Design the top cover of a six-rotor drone: it keeps rain off the electronics and must let satellite signals through. Datum: the frame's centre on its top plate, nose toward −y.

The rim follows the plate: corners (±53, ±185), (±76, ±171), (±140, ±108), sides bowed out to x = ±166, plus six shoulders at 0, 53, 127, 180, 233 and 307°, 80 mm wide at radius 135 and 60 mm at 220. It rests on foam squeezed to 3.25 mm.

Fixings are M3: two pillars at (±52, −35), 80 mm high, and one lug per shoulder, tapped at radius 194, 23.8 mm tailward, 16.4 mm up, in a face leaning 28°. An 11.5 mm button rises through each shoulder at radius 205. A rubber sleeve round it meets the roof 19.6 mm up, sloping 9° down outward.

Inside are a 60 mm receiver at y = −120, 50 mm high, and a controller at the centre, 52 mm high. 150 a year.

One large thin shell, 150 times a year, suits vacuum forming in 2 mm ASA, which stands sun and rain and doesn't block satellite signals. Forming over a raised tool needs walls that lean, so the skirt leans 14°, the sides of the shoulders 28° and the flanks of the spine 40°.

The main dome crowns 69 mm above the rim. It falls too low over the receiver near the nose, so a narrower spine, crowning at 89 mm, runs over it and the controller. Creases are rounded to 3 to 5 mm outside. In the valleys, where the shoulders and the spine meet the dome, the tool sets the radius. The sheet would bridge a sharp valley, and 2 mm on the tool is too tight for a 2 mm sheet. So the tool is milled with a 12 mm ball cutter and nothing smaller, which leaves at least 6 mm in every valley, and 6 − 2 = 4 mm outside. The model leaves this to the cutter: its valleys are sharp round the shoulders, and have 4 mm outside and 2 mm inside along the spine.

At the twelve corners where the shoulders' valleys reach the rim, the cutter's radius brings the rim up to 1.6 mm further out, past the sharp corners of the foam. The gasket's designer is asked to round those corners by 3.5 mm, as the plate's are.

The two pillar screws get small flat seats on the curved spine, with 3.4 mm holes. The shoulder screws pass 3.4 mm holes square to the leaning walls. Button holes are 12.5 mm, 0.5 mm clear all round, so a button can't catch; the sleeves below deal with the rain that enters there.

The model, in CadQuery:

```python
"""Canopy. z = 0 is its rim, 3.25 mm above the top plate. The tool's valleys get their radius from a 12 mm ball cutter."""

import math
import cadquery as cq

ARM_SWEEP = 53  # from a side arm to its neighbours; nose and tail have the wider gaps
ARM_ANGLES = (0, ARM_SWEEP, 180 - ARM_SWEEP, 180, 180 + ARM_SWEEP, 360 - ARM_SWEEP)
FOLD_R, FOLD_Z = 205, 432  # the fold pins
CLEAR = {3: 3.4, 4: 4.5, 5: 5.5}
PLATE = 3
LOWER_Z = 422  # underside of the lower plate
FRAME_H = 50  # between the plates
FLOOR_Z = LOWER_Z + PLATE
UPPER_Z = FLOOR_Z + FRAME_H
SEAM_Z = UPPER_Z + PLATE
WALL = 2
NOSE, CORNER, HIP, WAIST = (53, 185), (76, 171), (140, 108), 166  # a quarter of the plan at the seam
SHOULDER_ROOT, SHOULDER_TIP = (135, 40), (220, 30)  # radius, half width
SHOULDER_H, SHOULDER_RISE, SHOULDER_LEAN = 16, 9, 28
SKIRT_LEAN, FLANK_LEAN = 14, 40
DOME = (420, 25, 69)  # radius, y and height of its crown
SPINE = (560, 55, 89)
FLANK = (440, 35, 66, 83)  # plan radius, y of the widest place, half width at that height
CREASE_R = 4
GASKET_T = 5
CANOPY_Z = SEAM_Z + 0.65 * GASKET_T  # the rim squeezes the foam by 35%
PILLAR_AT, PILLAR_H = (52, -35), 80
RIM_SCREW = (9.5, 16.4)
BLOCK_SCREWS = [(x, y) for x in (-51, -21) for y in (-21, 21)]
CAP_D = 11.5


def tan(degrees):
    return math.tan(math.radians(degrees))


def sec(degrees):
    return 1 / math.cos(math.radians(degrees))


def turn(degrees):
    return cq.Location((0, 0, 0), (0, 0, 1), degrees)


def hinge_frame(k):
    return turn(ARM_ANGLES[k]) * cq.Location((FOLD_R, 0, FOLD_Z))


PILLARS = [(s * PILLAR_AT[0], PILLAR_AT[1]) for s in (1, -1)]


def dome_plan(z, inset):
    quarter = (HIP, CORNER, NOSE)
    front = [(x, y) for x, y in quarter] + [(-x, y) for x, y in quarter[::-1]]
    rear = [(-x, -y) for x, y in front]
    return (
        cq.Workplane(origin=(0, 0, z))
        .moveTo(*front[0])
        .polyline(front[1:], includeCurrent=True)
        .threePointArc((-WAIST, 0), rear[0])
        .polyline(rear[1:], includeCurrent=True)
        .threePointArc((WAIST, 0), front[0])
        .close()
        .offset2D(-inset, "intersection")
    )


def shoulder_plan(side, end, corner):
    (root, wide), (tip, narrow) = SHOULDER_ROOT, SHOULDER_TIP
    narrow += (wide - narrow) * end / (tip - root)
    points = [(root, side - wide), (tip - end, side - narrow), (tip - end, narrow - side), (root, wide - side)]
    return cq.Sketch().polygon(points + points[:1]).vertices(">X").fillet(corner)


def crown(size, wall):
    radius, y, height = size
    plane = cq.Plane(origin=(0, y, height - radius), xDir=(0, 0, -1), normal=(0, -1, 0))
    return cq.Workplane(plane).sphere(radius - wall)


def canopy_body(wall, below=10):
    """The canopy as a solid, wall inside its skin, carried on below its rim."""
    high = 110
    skirt = dome_plan(-below, wall * sec(SKIRT_LEAN) - below * tan(SKIRT_LEAN)).extrude(high + below, taper=SKIRT_LEAN)

    spine = skirt.intersect(crown(SPINE, wall))
    radius, y, half, level = FLANK
    foot = radius - wall * sec(FLANK_LEAN) + (level + 2 * below) * tan(FLANK_LEAN)
    flank = cq.Solid.makeCone(foot, foot - (high + below) * tan(FLANK_LEAN), high + below)
    for s in (1, -1):
        spine = spine.intersect(flank.moved(cq.Location((s * (half - radius), y, -2 * below)) * turn(90 + 90 * s)))

    plans = [
        shoulder_plan(
            z * tan(SHOULDER_LEAN) + wall * sec(SHOULDER_LEAN),
            z * tan(SKIRT_LEAN) + wall * sec(SKIRT_LEAN),
            CREASE_R + 1 - wall,
        ).moved(cq.Location((0, 0, z)))
        for z in (-below, 36)
    ]
    roof = cq.Plane(origin=(SHOULDER_TIP[0], 0, SHOULDER_H - wall), normal=(tan(SHOULDER_RISE), 0, 1))
    shoulder = (
        cq.Workplane()
        .placeSketch(*plans)
        .loft(ruled=True)
        .cut(cq.Workplane(roof).rect(400, 400).extrude(50))
        .edges()
        .filter(lambda e: e.BoundingBox().zmin > 0 and e.BoundingBox().xmax > FOLD_R)
        .fillet(CREASE_R - 1 - wall)
    )

    body = (
        skirt.intersect(crown(DOME, wall))
        .union(spine)
        .edges()
        .filter(lambda e: e.BoundingBox().zmax > 0)
        .fillet(CREASE_R - wall)
    )
    for angle in ARM_ANGLES:
        body = body.union(shoulder.rotate((0, 0, 0), (0, 0, 1), angle))
    seat = cq.Solid.makeCone(4.5, 16.5, 5)  # flat seats for the two screws
    for x, y in PILLARS:
        body = body.cut(seat.moved(cq.Location((x, y, SEAM_Z + PILLAR_H + WALL - CANOPY_Z - wall))))
    return body


SHOULDER_TAPER = math.degrees(math.atan2(SHOULDER_ROOT[1] - SHOULDER_TIP[1], SHOULDER_TIP[0] - SHOULDER_ROOT[0]))
REAR_SIDES = [1 if math.cos(math.radians(angle)) > 0 else -1 for angle in ARM_ANGLES]
LUG_SCREWS = [(BLOCK_SCREWS[-1][0], s * BLOCK_SCREWS[-1][1]) for s in REAR_SIDES]
LUG_PLACES = [
    hinge_frame(k) * cq.Location((*LUG_SCREWS[k], SEAM_Z - FOLD_Z)) * turn(90 - s * (90 + SHOULDER_TAPER))
    for k, s in enumerate(REAR_SIDES)
]


def shoulder_inside(z):
    """How far a shoulder's inner face lies from the screw that holds its lug down, z above the top plate."""
    x, y = BLOCK_SCREWS[-1]
    rim = SHOULDER_TIP[1] + (SHOULDER_TIP[0] - FOLD_R - x) * tan(SHOULDER_TAPER) - y
    return (rim - WALL * sec(SHOULDER_LEAN) - (SEAM_Z + z - CANOPY_Z) * tan(SHOULDER_LEAN)) / sec(SHOULDER_TAPER)


def rim_screw(s):
    """On the slanted face of a rim lug, looking out."""
    x, z = RIM_SCREW
    return cq.Plane(
        origin=(s * x, shoulder_inside(z), z), normal=(0, 1, shoulder_inside(0) - shoulder_inside(1))
    ).location


RIM_SCREWS = [place * rim_screw(s) * cq.Location((0, 0, WALL)) for place, s in zip(LUG_PLACES, REAR_SIDES)]
HINGES = [hinge_frame(k).toTuple()[0][:2] for k in range(6)]

canopy = (
    canopy_body(0)
    .cut(canopy_body(WALL, 12))
    .cut(cq.Workplane().rect(500, 500).extrude(-20))
    .cut(cq.Workplane(origin=(0, 0, 100)).pushPoints(PILLARS).circle(CLEAR[3] / 2).extrude(-100))
    .cut(cq.Workplane(origin=(0, 0, 40)).pushPoints(HINGES).circle((CAP_D + 1) / 2).extrude(-35))
)
for place in RIM_SCREWS:
    plane = cq.Plane(cq.Location((0, 0, -CANOPY_Z)) * place * cq.Location((0, 0, 1)))
    canopy = canopy.cut(cq.Workplane(plane).circle(CLEAR[3] / 2).extrude(-(WALL + 2)))

result = canopy
```
